Background: a camera and a video switch hang under a robot's forearm, a square steel tube of 40 x 40 mm with 2 mm walls. Each is held by two M5 screws that go down through the whole tube.

What's needed is a support inside the tube, so that tightening these screws doesn't dent its walls.
- Each screw is tightened to about 5 kN. Its head is 8.5 mm across and rests on the tube's top face.
- Both ends must finish level with the tube's faces, 40 mm apart.
- It mustn't fall out or turn when the screw is removed.
- Holes through the tube weaken it, so keep them small.
- The screws are 22 mm apart. The tube is painted afterwards.
- Four per robot, 160 a year.

A short piece of tube round each screw carries the clamping force from face to face. I saw it from 8 x 1 mm S355 tube, 40 mm long.

The bore of 6 mm passes an M5 screw with room for paint. The section is π/4 x (8² - 6²) = 22 mm², so 5 kN gives 227 MPa, under the steel's 355. The outside of 8 mm stays just within the 8.5 mm screw head, which therefore presses on the sleeve itself, and the holes in the forearm need be only 8.2 mm.

Steel welds to the forearm. A weld at each end, dressed flush, keeps the sleeve in place, closes the hole against water and gives the camera a level seat. A loose spacer would drop inside the tube the first time a screw came out.

CAD program (CadQuery, mm):

```python
"""Small sleeve."""

import cadquery as cq

BEAM = 40
SMALL_SLEEVE = (8, 1)


def crush_sleeve(d, wall, length=BEAM):
    return cq.Workplane("XY").circle(d / 2).circle(d / 2 - wall).extrude(length)


result = crush_sleeve(*SMALL_SLEEVE)
```
